- Backbone of a wall printer's head, carried at one end by a slide block. Datum: block's centre; x away from the wall, z up, mm.
- Slide block: 27 high, ground upper side, M3 threads at (±10, ±10).
- Printhead plate, standing square at the front: M3 threads at x −275.8, z −32.5, 7.5, 47.5; 3 mm dowels at z −12.5, 27.5.
- Drive-nut bracket: M4 threads (−23.2, ±10).
- Screwed on: damper holder, M3 (−181.7, −6.5), (−181.7, 21.5); circuit board, M3 at x −163.5 and −106.5, z −31 and 46.
- Cover: inside height 112 about z 7.5; M3 screws from above and below at x −259, −103.
- Magnet 6 × 3: (−19, −21).
- Behind the block it passes an opening 58 high.
- Head: 2 kg, centred near x −184 and 33 mm out from the block's mounting face, its nozzles 45 mm out; up to 106 N vertically.
- 300 a year.

The head hangs 184 mm in front of its slide, and droop would move the print. A plate on edge is stiff in that direction. With an arm 54 mm high and 6.35 mm thick, 20 N bends it by about 20 × 184³/(3 × 69,000 × 83,300) = 0.007 mm. The weight also hangs 30 mm beside the plate's middle, and twists the 80 mm of arm between step and block by about 20 × 30 × 80/(26,000 × 4,270) = 0.00043 rad. That lowers the nozzles, 42 mm beside the plate, by another 0.018 mm, so the droop is about 0.025 mm in all; it is steady at printing speed and shifts the whole print alike. The arm still passes the 58 mm opening. In front it widens to 112 mm to fill the cover, with 8 mm radii at the step.

Angle matters as much. Two 3 mm dowels pressed in at z 15 rest on the block's ground side, 22 mm apart, so the screws only clamp. Reamed holes at the front take the printhead plate's dowels.

I laser-cut 6061 plate, then drill, ream and tap the face on the mill, so both dowel pairs come from one setting. The bracket's screws are countersunk on the slide's side. M3 threads in the upper and lower edges hold the cover. The magnet is glued into a 6.1 mm hole. The plate is anodised with masking.

CAD program (build123d, mm):

```python
"""Head chassis. The slide block's centre lies at x = 34, y = 0; y points up (the brief's z), and z runs through the plate from the slide's side."""

import math
from build123d import *

SHEET = 1.52
PLATE, THIN_PLATE = 9.53, 6.35
PITCH = {3: 0.5, 4: 0.7, 5: 0.8, 6: 1, 8: 1.25}  # ISO metric coarse
TAP_DRILL = {3: 2.5, 4: 3.3, 5: 4.2, 6: 5, 8: 6.8}
CLEAR = {3: 3.4, 4: 4.5, 5: 5.5, 6: 6.6, 8: 9}
SINK = 2.24  # ISO 10642 head, in diameters
DOWEL_TIGHT, DOWEL_FREE = {3: 2.97, 4: 3.97, 8: 7.97}, {3: 3.02, 8: 8.02}  # reamed for ISO 2338 m6
RAIL_12 = dict(w=12, h=8, waist=10, pitch=25, hole=3.5, head=6, sink=4.5, top=13, gap=3, block_w=27, block_l=45.4, steel_l=32.4, holes=20, thread=3, deep=3.5)
BOARD_INSET = 4.5
GAP_BLOCK_X = 34
NUT_X = 6
NUT_SCREW_Z = 10
MAGNET_HOLE = 6.1
GAP_MAGNET = (15, -21)
HEAD_FRONT = -245
HEAD_BACK = -60
HEAD_Z = 7.5
HEAD_H = 115
HEAD_ARM_END, HEAD_ARM_H, HEAD_SCREW_X, DATUM_SCREW_Z = 50, 54, (-225, -69), (-40, 0, 40)
PRINTHEAD_L = 34
HEAD_PIN_D = 3
DATUM_PIN_Z = (-20, 20)
SLIDER_PIN_X = (-11, 11)
DAMPER_SIZE = (45, 30, 8)
DAMPER_X = HEAD_FRONT + THIN_PLATE + PRINTHEAD_L
HOLDER_SCREW = (12, 14)
HEAD_BOARD_X = -101
HEAD_BOARD = (66, 86)
UP = (0, 0, 1)
DOWN = (0, 0, -1)
RIGHT = (1, 0, 0)
BOTH = (-1, 1)


def at(x, y, z, way=UP, toward=None):
    """A place whose z points along way and whose x points toward."""
    return Location(Plane((x, y, z), toward or (UP if way[0] else RIGHT), way))


def grid(a, b):
    """The four corners of a pattern a by b."""
    return [(i * a / 2, j * b / 2) for i in BOTH for j in BOTH]


def turned(outline):
    """A solid of revolution about z, from (radius, z) points."""
    return Solid.revolve(Face(Wire.make_polygon([(r, 0, z) for r, z in outline])), 360, Axis.Z)


def drill_point(d):
    return d / 2 / math.tan(math.radians(59))


class Rod(BasePartObject):
    """A cylinder between two heights."""

    def __init__(self, d, z0, z1, mode=Mode.ADD):
        super().__init__(Solid.make_cylinder(d / 2, abs(z1 - z0), Plane((0, 0, min(z0, z1)))), mode=mode)


class Drilled(Rod):
    """A plain hole from the face down."""

    def __init__(self, d, depth):
        super().__init__(d, 0, -depth, Mode.SUBTRACT)


class Tapped(BasePartObject):
    """A blind thread, with the tap drill three pitches deeper."""

    def __init__(self, d, depth):
        core, floor = TAP_DRILL[d], depth + 3 * PITCH[d]
        super().__init__(turned([(0, 0), (d / 2, 0), (d / 2, -depth), (core / 2, -depth), (core / 2, -floor), (0, -floor - drill_point(core))]), mode=Mode.SUBTRACT)


class Sunk(BasePartObject):
    """A clearance hole, countersunk for ISO 10642."""

    def __init__(self, d, depth):
        r, head = CLEAR[d] / 2, SINK * d / 2
        super().__init__(turned([(0, 0), (head, 0), (r, r - head), (r, -depth), (0, -depth)]), mode=Mode.SUBTRACT)


def rounded_face(points, radii):
    """A polygon with a radius at the corners that have one."""
    face = Face(Wire.make_polygon(points))
    for radius in sorted(set(radii) - {0}):
        corners = [Vector(p) for p, r in zip(points, radii) if r == radius]
        face = face.fillet_2d(radius, [v for v in face.vertices() if any((Vector(v) - c).length < 1e-4 for c in corners)])
    return face if face.normal_at().Z > 0 else -face


def board_holes(size):
    return grid(size[0] - 2 * BOARD_INSET, size[1] - 2 * BOARD_INSET)


HEAD_INSIDE = HEAD_H / 2 - SHEET
GAP_SLIDER_SCREWS = [(GAP_BLOCK_X + x, z) for x, z in grid(RAIL_12["holes"], RAIL_12["holes"])]
NUT_BLOCK_SCREWS = [(NUT_X + PLATE / 2, s * NUT_SCREW_Z) for s in BOTH]
DATUM_SCREWS = [(HEAD_FRONT + THIN_PLATE / 2, HEAD_Z + z) for z in DATUM_SCREW_Z]
DATUM_PINS = [(HEAD_FRONT + THIN_PLATE / 2, HEAD_Z + z) for z in DATUM_PIN_Z]
SLIDER_PINS = [(GAP_BLOCK_X + x, (RAIL_12["block_w"] + HEAD_PIN_D) / 2) for x in SLIDER_PIN_X]  # lie on the block's reference side
HOLDER_X = DAMPER_X + DAMPER_SIZE[0]
HOLDER_SCREWS = [(HOLDER_X + HOLDER_SCREW[0], HEAD_Z + s * HOLDER_SCREW[1]) for s in BOTH]
HEAD_BOARD_SCREWS = [(HEAD_BOARD_X + x, HEAD_Z + z) for x, z in board_holes(HEAD_BOARD)]

low, high, arm = HEAD_Z - HEAD_INSIDE, HEAD_Z + HEAD_INSIDE, HEAD_ARM_H / 2
with BuildPart() as chassis:
    with BuildSketch():
        add(rounded_face([(HEAD_FRONT, low), (HEAD_BACK, low), (HEAD_BACK, -arm), (HEAD_ARM_END, -arm), (HEAD_ARM_END, arm), (HEAD_BACK, arm), (HEAD_BACK, high), (HEAD_FRONT, high)], [0, 2, 8, 4, 4, 8, 2, 0]))
    extrude(amount=THIN_PLATE)
    with Locations(*[at(x, z, 0, DOWN) for x, z in NUT_BLOCK_SCREWS]):
        Sunk(4, THIN_PLATE)
    for places, d in (([*GAP_SLIDER_SCREWS, *DATUM_SCREWS], CLEAR[3]), ([*HOLDER_SCREWS, *HEAD_BOARD_SCREWS], 3), ([GAP_MAGNET], MAGNET_HOLE),
                      (SLIDER_PINS, DOWEL_TIGHT[HEAD_PIN_D]), (DATUM_PINS, DOWEL_FREE[HEAD_PIN_D])):
        with Locations(*[(x, z, THIN_PLATE) for x, z in places]):
            Drilled(d, THIN_PLATE)
    with Locations(*[at(x, HEAD_Z + s * HEAD_INSIDE, THIN_PLATE / 2, (0, s, 0)) for s in BOTH for x in HEAD_SCREW_X]):
        Tapped(3, 7.5)

result = chassis.part
```
